A light barrier's head sits on an L-shaped bracket of 2 mm stainless 304 sheet, 30 mm wide. The bracket's foot is 36 mm long and its leg 133 mm high, with the leg's outer face flush with the foot's end. The beam passes 112 mm above the foot's underside, through an adjusting slot that runs from 101 to 123 mm. A passing tray may push the head with 20 N along the foot, and the leg alone would give by about 2.4 mm. Something must stiffen the bracket from one side, leaving the slot and the foot's two screws free to reach. Forty are needed each year.

The leg bends because it is a thin strip standing alone, so a flat web across its side edge is the shortest cure. It laps the 2 mm edges of foot and leg and is welded there. I cut it from the same 2 mm 304 sheet, so that the weld joins like to like and nothing rusts.

It runs the full 36 mm of the foot and rises 78 mm up the leg. Only 34 mm then stands free below the beam. Taking the braced part as rigid, 20 N moves the head 20 × 34³/(3 × 193,000 × 20) = 0.07 mm. The top stays 23 mm under the slot, clear of the head's nut. The free edge slopes from a 9 mm land at the top to 4 mm at the foot's tip, which leaves room for a hand and a key. Corners are rounded 1 mm, and the laser-cut blanks are tumbled before welding.

CAD program (build123d, mm):

```python
"""Barrier gusset."""

from build123d import *

BARRIER_FOOT = 36
BARRIER_T = 2
GUSSET_H, GUSSET_TOP = 78, 9


def outline(points, radius=0, on=Plane.XY):
    with BuildSketch(on) as shape:
        Polygon(*points, align=None)
        if radius:
            fillet(shape.vertices(), radius)
    return shape.sketch


def upward(shape, amount, mode=Mode.ADD):
    extrude(shape, amount, dir=(0, 0, 1), mode=mode)


with BuildPart() as gusset:
    upward(outline([(0, 0), (BARRIER_FOOT, 0), (BARRIER_FOOT, GUSSET_H), (BARRIER_FOOT - GUSSET_TOP, GUSSET_H), (0, 2 * BARRIER_T)], 1), BARRIER_T)

result = gusset.part
```
